An operator in work gloves sets a drilling machine's motor speed with this knob, which turns a potentiometer through 300 degrees. The potentiometer's 6 mm D shaft, with its flat 1.5 mm from the axis, ends 11.5 mm above the panel. Its threaded neck, 7 mm in diameter, stands 3.5 mm high and carries a nut 10 mm across flats and 2 mm high. Scale marks are engraved in the panel between radii of 17 and 20 mm and must stay visible. At mid-travel the shaft's flat faces away from the middle of the scale. The knob has to show its setting, clear the panel, and come off again for service. Only finger torque acts on it, but emulsion and chips reach it. We need 150 a year.

At 150 a year a mould would not pay, so the knob is milled from 6061-T6 and anodised. It is 25 mm in diameter, which leaves the scale clear, and 14 mm high.

Eight scallops, 1.2 mm deep, give a glove something to turn. A groove in the top face points to the scale.

Underneath, a recess 14 mm wide and 4 mm deep swallows the nut and the threaded neck, so the knob can sit 0.5 mm above the panel. The shaft enters a 6.05 mm bore. An M3 set screw bears on its flat, so the knob can't slip and comes off with a key. The screw lies opposite the pointer, on a land between two scallops, where its thread is longest.

The model, in FreeCAD:

```python
"""Speed knob. Heights are counted from its underside, which sits 0.5 mm above the panel."""

import math

import FreeCAD as App
import Part
from FreeCAD import Vector

KNOB_SCREW_Z = 7.5

knob = Part.makeCylinder(25 / 2, 14)
top_edges = [e for e in knob.Edges if e.BoundBox.ZMin > 13]
knob = knob.makeChamfer(1, top_edges)

flutes = []
for i in range(8):
    angle = math.radians(22.5 + i * 360 / 8)
    center = Vector(16.3 * math.cos(angle), 16.3 * math.sin(angle), -1)
    flutes.append(Part.makeCylinder(10 / 2, 16, center))
knob = knob.cut(flutes)

knob = knob.cut(Part.makeCylinder(16 / 2, 1, Vector(0, 0, 13.5)))
# Pointer groove, from the recess out through the rim
knob = knob.cut(Part.makeBox(1.2, 10, 1, Vector(-1.2 / 2, 7, 13.5)))
knob = knob.cut(Part.makeCylinder(14 / 2, 4))
knob = knob.cut(Part.makeCylinder(6.05 / 2, 11))  # 6 mm D shaft
knob = knob.cut(
    Part.makeCylinder(3 / 2, 13, Vector(0, 0, KNOB_SCREW_Z), Vector(0, -1, 0))
)

result = knob.removeSplitter()
Part.show(result)
```
